- One piece with two jobs in a toy train: the drawbar of each of two wagons, and the plate that forms the engine's face.
- As drawbar, it joins the wagon's end beam, whose 4.0 mm sockets stand 7 mm apart. The hitch axis lies 19 mm from that beam's face, on the centre line.
- The hitch pin has a 4.4 mm journal, 8.8 mm long, under an 8 mm head. The wagon swings on it and pitches by up to 6°.
- As face, it is held by two 4 mm split pins, 28 mm apart, and carries a trim strip on pegs along its top edge, 14 mm apart.
- Set standard: 7 mm grid, 6.5 mm plates, last socket 5 mm from the edge, pegs 3.1 mm long.
- Towing pull under 0.5 N; a peg holds about 7 N.
- 150,000 a year.

The split pins, 28 mm apart, ask for five columns of sockets. The hitch at 19 mm asks for three rows, since 5 + 2 × 7 = 19. That makes a plate of 38 × 24 mm.

The middle socket of the front row is bored to 5.6 mm. Round a 4.4 mm journal this leaves 1.2 mm of play, and over 6.5 mm of thickness it allows about 10° of pitch, more than the 6° needed. The 8 mm head can't pass through.

Two pegs on the rear edge hold the wagon's beam with about 14 N against a 0.5 N pull. Three on the opposite edge carry the strip.

I mould it in ABS and part it through the 1.5 mm web and the pegs, so that it needs no slides. A 0.8 mm rib along each row ties the socket rings to the rim. Small pockets in the pegs' flats keep the plastic there thin.

The model, in FreeCAD:

```python
"""Small plate. Origin in its middle: the edge at y = -12 meets the wagon's beam, and the hitch's socket lies toward +y, which is up on the engine's face."""

import math
import FreeCAD as App
import Part
from FreeCAD import Vector

PITCH = 7
THICK = 6.5  # of a plate
EDGE = 5  # from the last socket to the plate's edge
RIM = 1.1
WEB = 1.5
CORNER_R = 0.8
DRAFT = 1
LEAD_IN = 0.3
SINK = 0.3  # how far a peg is rooted in its wall
GRIP = 0.03  # interference of pegs and kit shafts, on blunt ridges, for a child's hand; the moulds are tuned to gauges: sockets +0.01, pegs and shafts -0.01
SOCKET_D, RING_D = 4, 6.1
LARGE_D, LARGE_RING_D = 5.6, 8.3
PEG_D, PEG_FLATS, PEG_FACE, PEG_L = SOCKET_D + GRIP, 3.6, 1.6, 3.1
PEG_POCKET = (2, 1.4, 1.1)  # length, width, depth
ROW_RIB, ROW_RIB_SUNK = 0.8, 0.6  # ties the rings of a row to each other and to the rim
ODD, EVEN = 0, 1  # pegs stand beside the 1st, 3rd, ... socket of an edge, or beside the 2nd, 4th, ...
SHORT_N = 5
NARROW_N = 3

X_AXIS, Z_AXIS = Vector(1, 0, 0), Vector(0, 0, 1)


def half(count):
    """From the middle of a plate with so many sockets to its edge."""
    return (count - 1) / 2 * PITCH + EDGE


def row(count):
    return [(k - (count - 1) / 2) * PITCH for k in range(count)]


def grid(cols, rows):
    return [(x, y) for x in row(cols) for y in row(rows)]


def polygon(points):
    return Part.Face(Part.makePolygon(points + points[:1]))


def rectangle(x, y, z, r=0):
    """A wire at height z, from -x to x and from -y to y, with corner radius r."""
    signs = [(1, 1), (-1, 1), (-1, -1), (1, -1)]
    if not r:
        points = [Vector(i * x, j * y, z) for i, j in signs]
        return Part.makePolygon(points + points[:1])
    arcs = [
        Part.makeCircle(r, Vector(i * (x - r), j * (y - r), z), Z_AXIS, 90 * k, 90 * k + 90)
        for k, (i, j) in enumerate(signs)
    ]
    edges = []
    for k, arc in enumerate(arcs):
        edges += [Part.makeLine(arcs[k - 1].Vertexes[-1].Point, arc.Vertexes[0].Point), arc]
    return Part.Wire(edges)


def drafted(x, y, start, *ends, r=0):
    """The rectangle, at full size on z = start, extruded with draft to each end."""
    sections = []
    for z in sorted([start, *ends]):
        inset = abs(z - start) * math.tan(math.radians(DRAFT))
        sections.append(rectangle(x - inset, y - inset, z, r - inset if r else 0))
    return Part.makeLoft(sections, True, True)


def drafted_disc(d, start, *ends, taper=DRAFT):
    """Diameter d on z = start, and narrower toward each end."""
    wall = sorted([(start, d / 2), *[(end, d / 2 - abs(end - start) * math.tan(math.radians(taper))) for end in ends]])
    profile = [Vector(0, 0, wall[0][0]), *[Vector(r, 0, z) for z, r in wall], Vector(0, 0, wall[-1][0])]
    return polygon(profile).revolve(Vector(), Z_AXIS, 360)


def kit_peg():
    """A cored peg along +x: four flats, and on each corner a blunt ridge that grips the socket."""
    ridge = PEG_D / 2 * math.cos(math.radians(45))
    quarter = [
        Vector(-SINK, PEG_FLATS / 2, -PEG_FACE / 2),
        Vector(-SINK, PEG_FLATS / 2, PEG_FACE / 2),
        Vector(-SINK, ridge, ridge),
    ]
    corners = [App.Rotation(X_AXIS, 90 * k).multVec(corner) for k in range(4) for corner in quarter]
    peg = polygon(corners).extrude(Vector(PEG_L + SINK, 0, 0))
    lead_in = polygon([
        Vector(-SINK, 0, 0),
        Vector(PEG_L, 0, 0),
        Vector(PEG_L, PEG_FLATS / 2 - 0.1, 0),
        Vector(PEG_L - 1, PEG_FLATS / 2 + 0.9, 0),
        Vector(-SINK, PEG_FLATS / 2 + 0.9, 0),
    ]).revolve(Vector(), X_AXIS, 360)
    peg = peg.common(lead_in)
    length, width, depth = PEG_POCKET
    for side in (-1, 1):
        peg = peg.cut(Part.makeBox(length, width, 2 * depth, Vector(0.1, -width / 2, side * PEG_FLATS / 2 - depth)))
    return peg


def bore(d, height):
    """A through socket about z = 0, with a lead-in at both mouths."""
    r, top, lead = d / 2, height / 2, LEAD_IN / 2
    return polygon([
        Vector(0, 0, -top),
        Vector(r + lead, 0, -top),
        Vector(r, 0, 2 * lead - top),
        Vector(r, 0, top - 2 * lead),
        Vector(r + lead, 0, top),
        Vector(0, 0, top),
    ]).revolve(Vector(), Z_AXIS, 360)


def socket_plate(x, y, sockets, large, pegs):
    """Rim, middle web and ringed through sockets, with a rib along each row. pegs: (x, y, the way it points in degrees)."""
    small = [at for at in sockets if at not in large]
    plate = drafted(x, y, 0, -THICK / 2, THICK / 2, r=CORNER_R)
    for side in (-1, 1):
        plate = plate.cut(drafted(x - RIM, y - RIM, side * THICK / 2, side * WEB / 2))

    added = []
    for places, ring_d in ((small, RING_D), (large, LARGE_RING_D)):
        ring = drafted_disc(ring_d, 0, -THICK / 2, THICK / 2, taper=DRAFT / 2)
        added += [ring.translated(Vector(u, v, 0)) for u, v in places]
    rib_l, rib_h = 2 * x - RIM, THICK - 2 * ROW_RIB_SUNK
    for v in sorted({v for _, v in sockets}):
        added.append(Part.makeBox(rib_l, ROW_RIB, rib_h, Vector(-rib_l / 2, v - ROW_RIB / 2, -rib_h / 2)))
    peg = kit_peg()
    for u, v, way in pegs:
        added.append(peg.rotated(Vector(), Z_AXIS, way).translated(Vector(u, v, 0)))
    plate = plate.multiFuse(added).removeSplitter()

    bores = []
    for places, bore_d in ((small, SOCKET_D), (large, LARGE_D)):
        hole = bore(bore_d, THICK)
        bores += [hole.translated(Vector(u, v, 0)) for u, v in places]
    return plate.cut(bores).removeSplitter()


cols = SHORT_N
rows = NARROW_N
pegs = (EVEN, ODD, ODD, EVEN)
large = [(0, PITCH)]

x, y = half(cols), half(rows)
edges = [[(x, v, 0) for v in row(rows)], [(u, y, 90) for u in row(cols)], [(-x, v, 180) for v in row(rows)], [(u, -y, 270) for u in row(cols)]]
chosen = [peg for edge, first in zip(edges, pegs) for peg in edge[first::2]]

result = socket_plate(x, y, grid(cols, rows), large, chosen)
Part.show(result)
```
